Lower part of a plug-in battery pack for a small drone. x runs aft from the pack's nose, z up from the floor of the drone's bay.

- Bay: 24 wide, 13.65 high under its hooks, 68 long, open aft. Its mouth's lower corners are filled at 45 degrees, 2.3 high, to refuse an inverted pack.
- Belly under the bay: 1.1 thick. A window 11.2 wide runs from x 52.6 to 60.65; a 6.6 wide throat continues aft.
- The pack must lock there, and come out with one thumb.
- Cell: 42 x 20 x 9, soft pouch, from x 16.8, underside z 2.5, on 1.5 foam from x 20 to 44. Nothing hard may press it.
- Circuit board: 13.3 x 21 x 0.8, underside z 4.9, in the nose; its USB Micro-B socket hangs below, the power jack stands above.
- Lid: underside z 12.5, held by 1.4 mm screws at x 11 and 63.2, y ±7.9. Its bulkhead behind the cell, x 59.9 to 60.9, hangs down to z 2.65.
- 1 m falls. 100,000 a year.

Lock and release sit best in the floor, where window and thumb already are. So I cut a tongue into the floor of an ABS moulding: 13.5 mm long, 10.2 wide and 1 thick. Two barbs drop 1 mm into the window, one each side of the throat. Between them, three ribs stand out below the belly for the thumb and pass through the throat as the pack slides out.

Pressing at the ribs, 8.7 mm from the root, must raise the barbs' rear faces, 12 mm from it, by 1 mm. That strains the root by 6 x 1 x 0.5 / (8.7 x 27.3) = 1.3%, which ABS takes many times. But nothing stops a thumb there: it presses on until the tongue meets the lid's bulkhead, 12.4 mm from the root and 1.65 mm up. That keeps the tongue 0.2 mm short of the cell, but strains the root by 6 x 1.65 x 0.5 / (8.7 x 28.5) = 2.0%, too near ABS's yield for every change of pack. Before the pack is made, the tongue must grow 3 mm toward the nose, to a root at x 45.5, still clear of the foam. The same press then strains the root by 6 x 1.65 x 0.5 / (11.7 x 34.5) = 1.2%, lifts even the barbs' fore edges by 1.3 mm, and ends 0.15 mm short of the cell.

The two lower edges are bevelled by 2.4 mm to pass the filled corners, and the nose has a 0.6 mm lead-in. A bulkhead between board and cell leaves 1.1 mm for a foam pad. Posts and ledges carry the board, and the nose wall is notched for jack and USB plug.

The model, in CadQuery:

```python
"""Battery tray. Here the pack's nose is at x -10 and the floor of the drone's bay at z 5.7."""

import math
import cadquery as cq

WALL, RIB = 1.1, 1.0
DRAFT, FINE_DRAFT = 1.2, 0.6  # the thumb's ribs; walls, other ribs, posts and bores
PILOT = 1.1
BOSS = 3.1
BELLY, SEAM = 4.6, 19.5
FLOOR = BELLY + WALL
TAIL_X = 58
TAIL_RADIUS = 82
FLANK_LEAN = 2
BOARD_T = 0.8
PACK_X = -10
PACK_HALF = 11.8
PACK_Z = FLOOR
PACK_LID = 18.2
PACK_WALL = 1
PACK_KEY, PACK_LEAD = 2.4, 0.6  # the bevel of its two lower edges, by which it enters one way up only; the lead-in round its nose
PACK_SCREWS, PACK_BOARD_Z = [(x, s * 7.9) for x in (1, 53.2) for s in (1, -1)], 10.6
PACK_BOARD_HALF = 10.5
CELL_X = 6.8
END_PAD_H, END_PAD_Z, END_GAP = 5, 9.4, 1.1  # a foam pad is squeezed between each end of the cell and a bulkhead: the tray's before it, the lid's behind it
LATCH_ROOT = 38.5
LATCH_END = 52
LATCH_HALF = 5.1
LATCH_BARB = (46.2, 48.7, 50.5)
GRIP_XS, GRIP_HALF, GRIP_PROUD = (44.6, 47.2, 49.8), 2.8, 1.2  # ribs for the thumb, which presses the latch and slides the pack out
JACK_HALF = 5
USB_W = 8.4
USB_H = 3.2


def tan(angle):
    return math.tan(math.radians(angle))


def rib(xs, ys, root, tip, draft=FINE_DRAFT):
    """A box that has its size at height tip and thickens toward height root."""
    height = abs(root - tip)
    growth = 2 * height * tan(draft)
    plane = cq.Plane((sum(xs) / 2, sum(ys) / 2, root), (1, 0, 0), (0, 0, tip - root))
    return cq.Workplane(plane).rect(xs[1] - xs[0] + growth, ys[1] - ys[0] + growth).extrude(height, taper=draft)


def peg(at, d, root, tip):
    """A round boss or core pin that is d across at height tip and thickens toward height root."""
    height = abs(root - tip)
    return cq.Solid.makeCone(d / 2, d / 2 + height * tan(FINE_DRAFT), height, cq.Vector(*at, tip), cq.Vector(0, 0, root - tip))


def tail_wall(inside=0):
    """All that lies ahead of the curved tail."""
    x, radius = TAIL_X - TAIL_RADIUS, TAIL_RADIUS - inside * math.hypot(1, tan(FLANK_LEAN))
    cone = cq.Solid.makeCone(radius - SEAM * tan(FLANK_LEAN), radius, SEAM, cq.Vector(x, 0, 0), cq.Vector(0, 0, 1))
    return cone.rotate(cq.Vector(x, 0, 0), cq.Vector(x, 0, 1), 180)  # keeps the seam off the tail


PACK_BOARD_TOP = PACK_BOARD_Z + BOARD_T


def pack_form(z0, z1, inside=0):
    """The pack's outside, whose end is flush with the tail, or the room inside it."""
    inset = (PACK_LID - z0) * tan(FINE_DRAFT) + inside * math.hypot(1, tan(FINE_DRAFT))
    low = PACK_HALF - PACK_KEY + z0 - PACK_Z - inside * math.sqrt(2)
    high = low + z1 - z0
    key = (
        cq.Workplane("YZ", origin=(2 * PACK_X, 0, 0))
        .polyline([(-low, z0), (low, z0), (high, z1), (-high, z1)])
        .close()
        .extrude(2 * TAIL_X - 2 * PACK_X)
    )
    form = (
        rib((PACK_X + inset, TAIL_X + 2 - inset), (inset - PACK_HALF, PACK_HALF - inset), z1, z0)
        .intersect(key)
        .intersect(cq.Workplane(obj=tail_wall(inside)))
    )
    if not inside:
        top = PACK_LID + PACK_WALL
        half = [(PACK_HALF - PACK_KEY, PACK_Z), (PACK_HALF, PACK_Z + PACK_KEY), (PACK_HALF, top)]
        section = half + [(-y, z) for y, z in reversed(half)]
        margin = 0.1
        lead = (
            cq.Workplane("YZ", origin=(PACK_X - 1, 0, 0))
            .polyline(section)
            .close()
            .offset2D(margin, "intersection")
            .extrude(TAIL_X + 2 - PACK_X)
            .faces("<X")
            .edges()
            .chamfer(1 + PACK_LEAD + 0.1 + margin)
        )
        form = form.intersect(lead)
    return form


floor, (ramp, crest, catch) = PACK_Z + PACK_WALL, LATCH_BARB

# ledges under the board
fittings = rib(
    (PACK_X + 1.6, PACK_X + 1.6 + RIB), (PACK_BOARD_HALF - 0.7, PACK_HALF), PACK_Z, PACK_BOARD_Z
).mirror("XZ", union=True)
# the bulkhead between board and cell
fittings = fittings.union(
    rib((CELL_X - END_GAP - PACK_WALL, CELL_X - END_GAP), (-PACK_HALF, PACK_HALF), PACK_Z, END_PAD_Z + END_PAD_H)
)
for at in PACK_SCREWS:
    boss = peg(at, BOSS, PACK_Z, PACK_BOARD_Z if at[0] < CELL_X else PACK_BOARD_TOP)
    fittings = fittings.union(cq.Workplane(obj=boss))

tray = (
    pack_form(PACK_Z, PACK_LID)
    .cut(pack_form(floor, PACK_LID + 1, PACK_WALL))
    .cut(rib((PACK_X - 1, PACK_X + 2), (-JACK_HALF - 0.15, JACK_HALF + 0.15), PACK_LID + 1, PACK_BOARD_TOP - 0.1))
    .cut(rib((PACK_X - 1, PACK_X + 2), (-USB_W / 2, USB_W / 2), PACK_LID + 1, PACK_BOARD_Z - USB_H))
    .union(fittings.intersect(pack_form(PACK_Z + PACK_WALL / 2, PACK_LID, PACK_WALL / 2)))
)
for at in PACK_SCREWS:
    tray = tray.cut(cq.Workplane(obj=peg(at, PILOT, PACK_BOARD_TOP, floor)))

# the latch is a tongue of the floor
latch = cq.Workplane("XY", origin=(LATCH_ROOT, 0, PACK_Z))
tongue = latch.box(LATCH_END - LATCH_ROOT, 2 * LATCH_HALF, PACK_WALL, centered=(False, True, False))
slot = latch.box(LATCH_END - LATCH_ROOT + 1, 2 * LATCH_HALF + 2, PACK_WALL, centered=(False, True, False)).cut(tongue)
tray = tray.cut(slot)

# a barb each side of the grip
barbs = (
    cq.Workplane("XZ", origin=(0, -GRIP_HALF - 0.7, 0))
    .polyline([(ramp, PACK_Z), (crest, BELLY + 0.1), (catch, BELLY + 0.1), (catch, PACK_Z)])
    .close()
    .extrude(LATCH_HALF - GRIP_HALF - 0.7)
    .mirror("XZ", union=True)
)
tray = tray.union(barbs)
for x in GRIP_XS:
    tray = tray.union(rib((x - RIB / 2, x + RIB / 2), (-GRIP_HALF, GRIP_HALF), PACK_Z, BELLY - GRIP_PROUD, DRAFT))

result = tray
```
